When a robot's wrist is driven past its ±120° of tilt, something soft has to stop it at both ends. That is this part, 1,500 a year.

Put the origin on the tilt axis, with u along the forearm toward the hand and v square to it. The wrist's neck is a 60 mm round bar whose centre line passes through the axis; it ends 53 mm out. Behind the axis a flat steel plate faces it at u = -58, and the pad is glued to that face. The plate is 56 mm high, centred on v = 0. Two screw heads stand on it, and nothing may lie further than 12 mm sideways from the middle plane. The wrist's hub turns with a radius of 34 mm.

The drive can push with 19 N m. In normal work, up to 120°, the neck must not touch. Grease may reach the part, and the room is dry.

One block can serve both ends if it is symmetrical about v = 0. It fills the plate's height, 56 mm, and has a ramp at each end between v = 16 and 28. The ramps lean 30° to the plate, so the neck lies along them at 120° instead of hitting a corner. A gap of 0.6 mm keeps them apart until the limit is passed.

The neck lands 36 to 50 mm from the axis. At the middle, 19 N m makes 19 / 0.043 = 440 N. Spread over a 12 × 13.9 mm ramp that is 2.7 MPa, and more at first, since the neck is round and touches along its middle.

NBR stands grease. The profile is the same all through, so it is die-cut from 12 mm strip and needs no mould. The strip's thickness becomes the pad's width, 6 mm to each side of the middle, clear of the screw heads. The front lies 44.6 mm from the axis, over 10 mm from the hub.

CAD program (CadQuery, mm):

```python
"""Wrist pad. The tilt axis, J5, runs along z through the origin, and the middle plane lies at z = 6. The wrist's neck lands flat on a ramp at each end of its travel."""

import math
import cadquery as cq

FOREARM_LENGTH = 270
RANGE = {"J1": (-240, 240), "J2": (-120, 120), "J3": (0, 160), "J4": (-200, 200), "J5": (-120, 120), "J6": (-360, 360)}
FORK_X = 210
NECK_D = 60
BUFFER_GAP = 0.6
WRIST_PAD = (12, 16, 28)  # width, and the heights between which its ramps run
LID_T = 2


(width, low, high), tilt = WRIST_PAD, math.radians(RANGE["J5"][1] - 90)
ramp = [((v * math.sin(tilt) + NECK_D / 2 + BUFFER_GAP) / -math.cos(tilt), v) for v in (low, high)] + [(FORK_X + LID_T - FOREARM_LENGTH, high)]

result = cq.Workplane("XY").polyline(ramp + [(u, -v) for u, v in ramp[::-1]]).close().extrude(width)
```
